This stud is the pivot pin of a phone clamp: its head is held in the clamp's plastic body, and a hand nut pulls on its far end with about 240 N. Measured from the underside of the head, the plastic body ends at 2.3 mm, but for a round spigot that runs on to 5.7, a friction washer and an arm follow up to 7.1, a steel washer that must turn with the stud lies from 6.1 to 7.6 in a recess of the arm, and the nut's 1/4-20 thread starts at 8.1. The stud has to end before 14 mm to leave thread for an accessory, and it resists 0.3 N m of twist; 30,000 a year.

Both the plastic and the washer need something to hold against twist, and one hexagon serves them. It is 7 mm across flats and 7.1 long, so it reaches 1 mm into the steel washer and stops 0.5 mm before its outer face. The nut then clamps the washer and not the hexagon.

The round head is 10 mm across and 2 thick. It bears on about 36 mm² of plastic beyond the hexagon, 6.7 MPa under 240 N.

A neck one pitch long separates hexagon and thread, since a rolled thread cannot run right up to a shoulder. The 1/4-20 thread goes on to 13.5 mm, with a chamfered point to start the nut.

Head, hexagon and shank are all formed from wire without cutting, which suits a soft cold-heading steel. The thread is rolled, and nickel plating covers the end that shows in the nut.

The part in build123d (millimetres):

```python
"""Roll stud."""

from math import cos, radians, sin
from build123d import *

TRIPOD_D = 6.35
TRIPOD_PITCH = 1.27
STUD_POINT = 0.7
ARM_T = 4.0
WASHER_PROUD = 0.8
STUD_SEAT, ROLL_HEAD_D, ROLL_HEAD, ROLL_AF, ROLL_STUD_L = 2.3, 10.0, 2.0, 7.0, 13.5
ROLL_KEY_L = STUD_SEAT + WASHER_PROUD + ARM_T  # the hexagon ends inside the keyed washer
DOWN = (Align.CENTER, Align.CENTER, Align.MAX)


def polar(r, angle):
    return r * cos(radians(angle)), r * sin(radians(angle))


def outline(corners):
    """A face through corners (x, y) or (x, y, radius)."""
    with BuildSketch() as sketch:
        Polygon(*[c[:2] for c in corners], align=None)
        for x, y, radius in (c for c in corners if len(c) == 3):
            fillet(sketch.vertices().sort_by_distance((x, y, 0))[0], radius)
    face = sketch.sketch.face()
    return face if face.normal_at().Z > 0 else -face


def hexagon(flats):
    return outline([polar(flats / 2 / cos(radians(30)), 60 * k) for k in range(6)])


def turned(corners):
    """A solid of revolution about z from corners (r, z) or (r, z, radius)."""
    return Solid.revolve(Plane.XZ.location * outline(corners), 360, Axis.Z)


STUD_BLANK = round(TRIPOD_D - 0.65 * TRIPOD_PITCH, 2)


def rolled_shank(start, thread, end):
    """A 1/4-20 UNC shank along z; its rolled thread ends in a neck."""
    r, neck = TRIPOD_D / 2, STUD_BLANK / 2
    return turned([(0, start), (neck, start), (neck, thread), (r, thread), (r, end - STUD_POINT), (r - STUD_POINT, end), (0, end)])


ROLL_THREAD = ROLL_KEY_L + TRIPOD_PITCH

# Along +z from under its head. The hexagon keys it to the housing and to the washer
with BuildPart() as part:
    Cylinder(ROLL_HEAD_D / 2, ROLL_HEAD, align=DOWN)
    extrude(hexagon(ROLL_AF), ROLL_KEY_L)
    add(rolled_shank(ROLL_KEY_L, ROLL_THREAD, ROLL_STUD_L))

result = part.part
```
